Design the catch that holds the cover of a pool cleaner to its lower body, opened by a finger and shut by pressing the cover down. Measured from the drum's axis, with x outward and z up, the lower body offers a 5 mm round bar at x 79, z −21, in a notch 33.8 mm wide, and a flat underside from (84, −27) to (22.5, −54.5). The notch is open below z −14 and outward from x 73, so across its width the underside begins only there. The cover's outside has a radius of 85.5 mm and a 2.5 mm wall, with a window 33.8 mm wide from z 13 to z 25. Its lower edge meets the lower body, which has the same outside radius, at z 0. One catch may have to carry the full 100 N when the wet cleaner is lifted; it works in chlorinated water and sun, and 60,000 are needed yearly.

Hinge, spring and hook can be one acetal moulding, drawn along the bar so that its whole section is free. Plain acetal turns brittle in the sun, and strong chlorine attacks it: the grade must be a UV-stabilised copolymer, and the cleaner stays out of the pool during shock dosing.

- **Clip:** its mouth is 4.2 mm for the 5 mm bar, so it snaps on from outside and stays.
- **Spring:** a tail reaches 18 mm along the underside. The notch takes away the first 12.4 mm of that, so the tail's last 5.6 mm bear and stop the latch from turning. Pushing the hook outward must then bend the 2 mm arm.
- **Hook:** it reaches 2.2 mm into the window, 0.25 mm above the sill. The cover's edge pushes it out 3.2 mm in closing. Over 34 mm from bar to hook that strains the arm by about 3 × 2 × 3.2 / (2 × 34²) = 0.8%, which acetal takes repeatedly.
- **Lift:** the curved arm bows up to 6 mm outside the line from hook tip to bar. At 100 N that makes 600 N mm. Draft thins the 33 mm wide section from 2 mm in its middle to 1.65 mm at its ends, which leaves a second moment of 16.9 mm⁴: 600 × 1 / 16.9 = 35 MPa, a little over half of acetal's yield.

A ramp above the hook lets the cover push it aside, and its flared end is the finger tab.

CAD program (CadQuery, mm):

```python
"""Latch. Drawn about its bar, z along the bar. Its tail bears on the belly, so that its long arm bends when the cover's edge or a finger pushes the hook out."""

import math
import cadquery as cq

DRAFT = math.tan(math.radians(0.6))
PLAY = 0.2                      # between moulded faces that run
PANEL_R = 85.5
WINDOW_Z = (13, 25)
BELLY = [(96, -20), (84, -27), (22.5, -54.5)]
LATCH_AT, LATCH_W, LATCH_T, BAR_D, CLIP_GAP, CLIP_T = (79, -21), 33, 2, 5, 4.2, 1.7
LATCH_RAMP, LATCH_TAB, LATCH_CORNER_R = (87, 22), (88.6, 24.2), 4      # the hook's ramp ends outside the cover's rim, and flares into a tab for a finger
LATCH_HOOK = 2.2
LATCH_MARGIN = 0.25
LATCH_TAIL = 18


def polar(r, degrees):
    return cq.Vector(r * math.cos(math.radians(degrees)), r * math.sin(math.radians(degrees)))


def lofted(outline, *levels):
    """A drafted prism: outline(grow) at each (height, grow)."""
    return cq.Solid.makeLoft([outline(grow).moved(cq.Location((0, 0, z))) for z, grow in levels], True)


def grown(corners, grow):
    """The corners of a polygon whose sides are moved out."""
    corners = [cq.Vector(p) for p in corners]
    pairs = list(zip(corners, corners[1:] + corners[:1]))
    hand = math.copysign(1, sum(a.cross(b).z for a, b in pairs))
    normals = [cq.Vector(b.y - a.y, a.x - b.x).normalized() * hand for a, b in pairs]
    return [p + (m + n) * (grow / (1 + m.dot(n))) for p, m, n in zip(corners, normals[-1:] + normals, normals)]


def faceted(corners, *levels):
    """A drafted prism with flat sides: the polygon, grown, at each (height, grow)."""
    rings = [[p + cq.Vector(0, 0, z) for p in grown(corners, grow)] for z, grow in levels]
    sides = [[a[k - 1], a[k], b[k], b[k - 1]] for a, b in zip(rings, rings[1:]) for k in range(len(corners))]
    faces = [cq.Face.makeFromWires(cq.Wire.makePolygon(side, close=True)) for side in [rings[0], *sides, rings[-1]]]
    return cq.Solid.makeSolid(cq.Shell.makeShell(faces))


def parted(length):
    """The levels of a prism that is fullest in its middle, where the mould parts."""
    return (-length / 2, -DRAFT * length / 2), (0, 0), (length / 2, -DRAFT * length / 2)


def ring(r):
    return lambda grow: cq.Wire.makeCircle(r + grow, cq.Vector(0, 0, 0), cq.Vector(0, 0, 1))


bar, inner, sill, clip, half = cq.Vector(LATCH_AT), PANEL_R + PLAY, WINDOW_Z[0] + LATCH_MARGIN, BAR_D / 2 + 0.02, LATCH_W / 2
tip = math.sqrt(PANEL_R ** 2 - sill ** 2) - LATCH_HOOK
corner = cq.Vector(BELLY[1]) - bar
back = (cq.Vector(BELLY[2]) - cq.Vector(BELLY[1])).normalized()
under = cq.Vector(-back.y, back.x)
outside, inside = [[polar(r, a) - bar for a in angles] for r, angles in ((inner + LATCH_T, (-16, -10, -4, 2, 8)), (inner, (8.7, 3, -2, -7, -12.4)))]
tab = cq.Vector(LATCH_TAB)
hook = [cq.Vector(p) - bar for p in ((LATCH_RAMP[0] + 1.5, LATCH_RAMP[1] - 1.6), tab + cq.Vector(1.6, -1.2), tab, LATCH_RAMP, (tip, sill + 0.8), (tip, sill))]
tail = [corner + back * along + under * off for along, off in ((2.6, 0.05), (LATCH_TAIL, 0.05), (LATCH_TAIL + 1.3, LATCH_T), (0.6, LATCH_T))]
mouth = [(0, -CLIP_GAP / 2), (-1.8, -CLIP_GAP / 2), (-5.5, -CLIP_GAP), (-5.5, CLIP_GAP), (-1.8, CLIP_GAP / 2), (0, CLIP_GAP / 2)]
flared = ((-half, DRAFT * -half), (0, 0), (half, DRAFT * half))
flared = ((-half, DRAFT * half), (0, 0), (half, DRAFT * half))


def plate(g):
    points = grown([*outside, *hook, *inside, (3, 1.8), (3, -4.4), *tail], g)
    return (
        cq.Workplane()
        .spline(points[:5])
        .polyline(points[5:12], includeCurrent=True)
        .spline(points[12:16], includeCurrent=True)
        .polyline(points[16:], includeCurrent=True)
        .close()
        .val()
    )


blank = (
    cq.Workplane()
    .box(2 * PANEL_R, 2 * PANEL_R, LATCH_W + 0.4)
    .edges("|X")
    .fillet(LATCH_CORNER_R)
    .translate((0, (tab - bar).y + 0.3 - PANEL_R, 0))
)

latch = (
    cq.Workplane(obj=lofted(plate, *parted(LATCH_W)))
    .union(cq.Workplane(obj=lofted(ring(clip + CLIP_T), *parted(LATCH_W))))
    .cut(cq.Workplane(obj=lofted(ring(clip), *flared)))
    .cut(cq.Workplane(obj=faceted(mouth, *flared)))
    .intersect(blank)
)

result = latch
```
